- Turns the lift shaft of a shelf-carrying robot when a ball screw pushes on it. Two work side by side.
- Shaft: hexagon bar, 36 mm across flats, at the datum.
- Pin: 25 mm across, parallel to the shaft and 60 mm from it, on a line square to one flat. It turns in a bush of 28 mm outside diameter and 15 mm length.
- Between the pin's head and the nut block there are 15.5 mm. The part must stay free there when the pin is tight.
- Force at the pin: 4.3 kN, square to the arm at mid-stroke. The arm swings 37° each way from there.
- It must not wander along the shaft.
- 4,000 a year, lightly greased surroundings.

A torque of 4.3 kN × 60 mm = 258 Nm has to pass into the shaft. The hexagon takes it by shape, with no key and no weld, so the lever can be a flat piece cut from S355 plate and broached.

The pin's gap decides the thickness. Rolled plate may run thick, so the lever is faced to 15 mm, which leaves 0.25 mm on each side.

The hub is 56 mm across. Cut square to the arm through its middle, it has 7 mm of steel beside each of two corners of the hexagon. If they had to carry the whole moment as a couple 49 mm apart, each would see about 5.3 kN on 108 mm², or 49 MPa. The far end has a radius of 20 mm, which leaves 6 mm round the bush, and straight flanks join the two. An M8 set screw enters opposite the arm, bears on a flat and holds the lever in place along the shaft.

The part in CadQuery (millimetres):

```python
"""Lever."""

import math

import cadquery as cq

LEAD_IN = 0.5

PLATE_T = 15
PUSH_ARM = 60
HEX_AF = 36
HUB_D = 56
LINK_BUSH_D = 28

HEX_HOLE = HEX_AF + 0.06
SET_SCREW_D = 8

EYE_R = 20

# The straight sides touch the hub and the eye along the same normal
ny = -(HUB_D / 2 - EYE_R) / PUSH_ARM
nx = math.sqrt(1 - ny**2)
hub_x, hub_y = HUB_D / 2 * nx, HUB_D / 2 * ny
eye_x, eye_y = EYE_R * nx, -PUSH_ARM + EYE_R * ny

lever = (
    cq.Workplane("XY")
    .moveTo(hub_x, hub_y)
    .threePointArc((0, HUB_D / 2), (-hub_x, hub_y))
    .lineTo(-eye_x, eye_y)
    .threePointArc((0, -PUSH_ARM - EYE_R), (eye_x, eye_y))
    .close()
    .extrude(PLATE_T)
)

hexagon = (
    cq.Workplane("XY")
    .polygon(6, HEX_HOLE / math.cos(math.radians(30)))
    .extrude(PLATE_T)
)
lever = lever.cut(hexagon)

# A bored seat with its lead-in
lever = (
    lever.faces(">Z")
    .workplane(origin=(0, -PUSH_ARM, PLATE_T))
    .cskHole(LINK_BUSH_D, LINK_BUSH_D + 2 * LEAD_IN, 90)
)

# Set screw hole, from the hub's rim into the hexagon
set_screw_hole = (
    cq.Workplane("XZ", origin=(0, 0, PLATE_T / 2))
    .circle(SET_SCREW_D / 2)
    .extrude(-HUB_D)
)
lever = lever.cut(set_screw_hole)

result = lever
```
